The front passenger of a small vehicle rests their feet on a sloping panel ahead of the deck. Two equal struts hold it up. Origin: on the deck, at the axis of an M8 bolt; y forward, z up.

- The deck also has an M6 thread at y 40. It's flat as far as y 180.
- The panel's underside starts at y 95, z 16 and climbs forward, 3 up for 4 along.
- M8 screws come down square through the panel, 55 and 200 up the slope from that start, and reach 10 below the underside. There should be no loose nuts.
- Feet push 400 N square to the panel at the upper screw. Assume one strut takes it all.
- A lamp box stands 40 to one side. On the same side a beam, 30 high, lies along the deck and ends at y 60; its face is 20 away.
- Indoors; protect against rust. Two a year.

The strut is a cantilever: the feet push at the top and only the deck holds it. From the upper screw back to the bend the lever is 220, so 400 N make 88 Nm. On a section of 30 x 10 that is 88,000 / 500 = 176 MPa. S355 leaves a factor of two; plain S235 would leave only 1.3.

I laser-cut a 30 wide strip of 10 mm plate and bend it once by 36.9 degrees, the panel's slope. The inside radius is 25, two and a half thicknesses, so the plate bends without cracking. At 30 wide it stays 25 clear of the lamp box and 5 clear of the beam.

The foot lies flat on the deck, with a 9 hole for the M8 bolt and a 6.6 hole for the M6 screw. The sloping leg has two M8 threads right through its 10 mm, which use the whole reach of the panel's screws and save the nuts. Zinc plating keeps off rust.

The part in CadQuery (millimetres):

```python
"""Fairing strut: it holds up the sloping panel, here called the fairing.

The strut is drawn with X forward (the brief's y) from the M8 bolt's axis, and Z up from the deck.
DECK_Z, END_Y, FAIRING and STRUT_TOE_Y are measured in the vehicle, where forward is -Y.
"""

from math import atan2, cos, sin, tan
import cadquery as cq

DECK_Z = 560
END_Y = 560
FAIRING = cq.Plane(origin=(0, -655, 576), xDir=(-1, 0, 0), normal=(0, 3, 4))  # Y runs up its underside
STRUT_W = 30
STRUT_T = 10
STRUT_BEND = 25
STRUT_TOE_Y = -600
FOOT_BAR_YS = (55, 200)
CLEAR = {6: 6.6, 8: 9}

STRUT_TURN = atan2(FAIRING.yDir.z, -FAIRING.yDir.y)  # radians
RUN, RISE = cos(STRUT_TURN), sin(STRUT_TURN)
STRUT_BACK = (FAIRING.origin.z - DECK_Z - STRUT_T) / RISE  # from the fairing's edge back to the strut's corner
STRUT_SETBACK = STRUT_BEND * tan(STRUT_TURN / 2)
STRUT_CORNER = -END_Y - FAIRING.origin.y - STRUT_BACK * RUN
STRUT_SLOPE = STRUT_SETBACK + FOOT_BAR_YS[-1] + 30  # from the strut's corner to its upper end


def make_fairing_strut():
    # The section of the folded strip, with sharp corners
    under_corner = STRUT_CORNER + STRUT_T * tan(STRUT_TURN / 2)
    end_x = STRUT_CORNER + STRUT_SLOPE * RUN
    end_z = STRUT_T + STRUT_SLOPE * RISE
    strut = (
        cq.Workplane("XZ")
        .polyline([
            (-14, 0),
            (under_corner, 0),
            (end_x + STRUT_T * RISE, end_z - STRUT_T * RUN),
            (end_x, end_z),
            (STRUT_CORNER, STRUT_T),
            (-14, STRUT_T),
        ])
        .close()
        .extrude(STRUT_W / 2, both=True)
    )

    # The bend
    strut = (
        strut.edges(cq.selectors.NearestToPointSelector((STRUT_CORNER, 0, STRUT_T)))
        .fillet(STRUT_BEND)
    )
    strut = (
        strut.edges(cq.selectors.NearestToPointSelector((under_corner, 0, 0)))
        .fillet(STRUT_BEND + STRUT_T)
    )

    # Clearance holes in the flat leg
    foot = cq.Workplane("XY", origin=(0, 0, STRUT_T))
    strut = strut.copyWorkplane(foot).pushPoints([(0, 0)]).hole(CLEAR[8], STRUT_T)
    strut = strut.copyWorkplane(foot).pushPoints([(-END_Y - STRUT_TOE_Y, 0)]).hole(CLEAR[6], STRUT_T)

    # M8 threads in the sloping leg. A thread is drawn at its major diameter.
    slope = cq.Workplane(
        cq.Plane(origin=(STRUT_CORNER, 0, STRUT_T), xDir=(RUN, 0, RISE), normal=(-RISE, 0, RUN))
    )
    return (
        strut.copyWorkplane(slope)
        .pushPoints([(y + STRUT_BACK, 0) for y in FOOT_BAR_YS])
        .hole(8, STRUT_T)
    )


result = make_fairing_strut()
```
